A servo tilts a small drone's camera through two equal gears, one on the servo and one on the camera. Design that gear.

- Ratio 1 to 1; the shafts are 11.97 to 12.13 mm apart.
- Torque: 0.004 N m lasting, 0.012 N m at the peak. Travel: 90°, back and forth, at up to 300° a second.
- Both shafts are plastic, 3.2 mm across with two flats 2.4 mm apart, and 2.2 mm long. The gear must stay on without a screw.
- Room about each shaft: 7.0 mm radius and 2.9 mm along the axis. A fixed wall stands 0.35 mm beyond the shaft's end; facing the camera's shaft it has a round recess, 11.6 mm across. The camera and its shaft can shift 0.4 mm along the axis either way.
- No lubrication; dry use from 0 to 40 °C.
- Quantity: 200,000 a year, two for each drone.

Equal gears 12 mm apart have a 12 mm pitch circle. I take 20 teeth of module 0.6. With a 20° pressure angle, 20 teeth need no undercut, and the 13.2 mm tip circle fits the room with 0.4 mm to spare.

The peak force on a tooth is 0.012 N m / 6 mm = 2 N. The tooth is 2.2 mm wide and 0.91 mm thick at its root, 1.35 mm below the tip. With the whole force at the tip, the root stress is 6 × 2 × 1.35 / (2.2 × 0.91²) = 8.9 MPa. The gears can shift by 2.9 − 2.2 = 0.7 mm against each other along the axis; with only 1.5 mm of the teeth in mesh, the stress is 13 MPa. Moulded acetal carries that easily. But acetal is weak at notches, and teeth with sharp root corners could crack well below its strength. The roots therefore have a 0.2 mm radius, which holds the peak in the corner to about 1.5 times the 13 MPa, or 20 MPa. The radius ends below the working flank, and at the closest spacing the other gear's tips pass it with 0.06 mm to spare. Plain acetal also wears when it rubs dry on acetal, as it does here, so I take a grade with PTFE in it.

The teeth are thinned to give 0.15 mm of backlash at 12.0 mm, so the gears do not bind at the closest spacing. The price is 1.2 to 2.3° of play at the camera.

The bore copies the flatted shaft but is 0.04 mm smaller, so the gear presses on and the flats carry the torque. The press slackens as the plastic creeps; the wall then keeps the gear on. At the camera only the teeth meet it, as they reach 0.8 mm past the recess. Even with the camera shifted away from the wall, 2.2 − 0.35 − 0.4 = 1.45 mm of the bore stays on the shaft. The gear turns only 90°, but it fits its shaft two ways round and with either face first, so any tooth may come into mesh. The mould's gate therefore sits on a face, 4 mm from the axis, and its stub may stand out by 0.2 mm at most.

The part in build123d (millimetres):

```python
"""Tilt gear. Involute, 20 degrees; one sits on the servo and one on the camera."""

import math
from build123d import *

PIN_DRAFT = 0.6
GEAR_SHAFT_D = 3.2
GEAR_FLATS = 2.4
GEAR_MODULE = 0.6
GEAR_TEETH = 20
GEAR_W = 2.2
BACKLASH = 0.15
GEAR_ROOT_R = 0.2  # acetal is weak at notches
CUT = Mode.SUBTRACT


def polar(radius, angle):
    return radius * math.cos(math.radians(angle)), radius * math.sin(math.radians(angle))


def slope(angle):
    return math.tan(math.radians(angle))


def block(x0, x1, y0, y1, z0, z1):
    return Solid.make_box(x1 - x0, y1 - y0, z1 - z0, Plane((x0, y0, z0)))


def pins(spots, d, z0, z1, draft=PIN_DRAFT, plane=Plane.XY):
    """Bosses or core pins, d across at z0, which narrow toward z1."""
    length, way = abs(z1 - z0), plane.z_dir * math.copysign(1, z1 - z0)
    feet = [Plane(plane.from_local_coords((x, y, z0)), z_dir=way) for x, y in spots]
    return [
        Solid.make_cone(d / 2, d / 2 - length * slope(draft), length, foot) if draft else Solid.make_cylinder(d / 2, length, foot)
        for foot in feet
    ]


SIDE = Plane.YZ


def flatted(x0, x1, grow=0.0):
    """The shaft with two flats that carries a gear."""
    return pins([(0, 0)], GEAR_SHAFT_D + grow, x0, x1, 0, SIDE)[0] & block(x0, x1, -(GEAR_FLATS + grow) / 2, (GEAR_FLATS + grow) / 2, -5, 5)


pitch = GEAR_MODULE * GEAR_TEETH / 2
base, root, tip = pitch * math.cos(math.radians(20)), pitch - 1.25 * GEAR_MODULE, pitch + GEAR_MODULE
involute = lambda r: math.degrees(math.tan(a := math.acos(base / r)) - a)
half = lambda r: 90 / GEAR_TEETH - math.degrees(BACKLASH / 4 / pitch) + involute(pitch) - involute(r)
flank = [polar(r, -half(r)) for r in (base, pitch, tip)]
other = [(x, -y) for x, y in reversed(flank)]
foot = [polar(root - 0.2, s * half(base)) for s in (1, -1)]
tooth = Face(Wire([
    Edge.make_three_point_arc(*flank), Edge.make_line(flank[-1], other[0]), Edge.make_three_point_arc(*other),
    *Wire.make_polygon([other[-1], *foot, flank[0]], close=False).edges(),
]))
with BuildPart() as gear:
    with BuildSketch(SIDE):
        Circle(root)
        with PolarLocations(0, GEAR_TEETH):
            add(tooth)
    extrude(amount=GEAR_W)
    # The teeth's root corners are the edges nearest the axis, as long as the bore is not cut
    fillet(gear.edges().filter_by(Axis.X).sort_by(SortBy.DISTANCE)[:2 * GEAR_TEETH], GEAR_ROOT_R)
    add(flatted(-1, GEAR_W + 1, -0.04), mode=CUT)

result = gear.part
```
